The hub ties a 100 mm wheel to its gearbox shaft, and the wheel must come off without disturbing the gearbox. 80 a year.

All distances run outward from the gearbox face. The shaft is 12 mm in diameter. Its 15 mm collar ends at 5 mm and the shaft itself at 29 mm, with an M4 thread in its end. A key 4 mm wide and 20 mm long lies between 7 and 27 mm and stands 1.5 mm proud. Screw heads reach out to 7 mm, no closer to the axis than 15 mm.

The wheel's inner face lies at 28 mm. There it has a 2 mm disc with a 25 mm bore, then a spacer with a 22 mm bore that has to be centred. Three M5 screws on a 47.5 mm circle, one in line with the key, come through the wheel and reach 9 mm past its face.

Peak torque is 1.6 N m and wheel load 90 N.

The wheel must run true to the shaft, so bore, face and pilot are turned in one chucking from 6061 bar. The bore is 12 H7.

A 24 mm boss starts on the collar at 5 mm and passes inside the ring of screw heads. At 20 mm it widens to a 58 mm flange, 8 mm thick, with three M5 threads right through. A pilot of 21.9 mm stands 4 mm proud, passes the disc and centres the spacer.

The pilot ends at 32 mm, 3 mm beyond the shaft. A washer under the M4 end screw therefore presses on the hub, not on the shaft, and draws it against the collar. One screw frees the wheel.

Torque goes through a broached keyway, 1.8 mm deep. At 1.6 N m the key carries 267 N on about 24 mm², or 11 MPa.

The model, in CadQuery:

```python
"""Wheel hub."""

import cadquery as cq

LEAD_IN = 0.5
FRAME_W = 360
WHEEL_SHAFT_D = 12
SHAFT_COLLAR = (15, 5)
KEY = (4, 20)
KEYWAY = 1.8
WHEEL_W = 50
WHEEL_Y = 233
WHEEL_BORE = 22
BOLT_CIRCLE = 47.5
HUB_FLANGE, HUB_BOSS_D, HUB_PILOT = (58, 8), 24, (WHEEL_BORE - 0.1, 4)  # diameter, length

HUB_END = FRAME_W / 2 + SHAFT_COLLAR[1] - (WHEEL_Y - WHEEL_W / 2)
HUB_PILOT_SIDE = [(HUB_PILOT[0] / 2 - 0.5, HUB_PILOT[1]), (HUB_PILOT[0] / 2, HUB_PILOT[1] - 0.5), (HUB_PILOT[0] / 2, 0),
                  (HUB_FLANGE[0] / 2 - 0.5, 0), (HUB_FLANGE[0] / 2, -0.5), (HUB_FLANGE[0] / 2, -HUB_FLANGE[1])]
HUB_BOSS_SIDE = [(HUB_BOSS_D / 2, -HUB_FLANGE[1]), (HUB_BOSS_D / 2, HUB_END + 0.5), (HUB_BOSS_D / 2 - 0.5, HUB_END)]


def make_wheel_hub():
    """The screw in the shaft's end draws it against the shaft's collar; the key drives it.
    Z points outward from the flange's face against the wheel, which lies 28 mm from the gearbox face."""
    keyway = cq.Workplane("XY", origin=(0, 0, HUB_END)).box(
        WHEEL_SHAFT_D / 2 + KEYWAY, KEY[0], HUB_PILOT[1] - HUB_END, centered=(False, True, False)
    )
    return (
        cq.Workplane("XZ")
        .polyline([(0, HUB_PILOT[1]), *HUB_PILOT_SIDE, *HUB_BOSS_SIDE, (0, HUB_END)])
        .close()
        .revolve(360, (0, 0, 0), (0, 1, 0))
        .faces("<Z")
        .workplane(origin=(0, 0, HUB_END))
        .cskHole(WHEEL_SHAFT_D, WHEEL_SHAFT_D + 2 * LEAD_IN, 90)
        .cut(keyway)
        .copyWorkplane(cq.Workplane("XY"))
        .polarArray(BOLT_CIRCLE / 2, 0, 360, 3)
        .hole(5, HUB_FLANGE[1])
    )


result = make_wheel_hub()
```
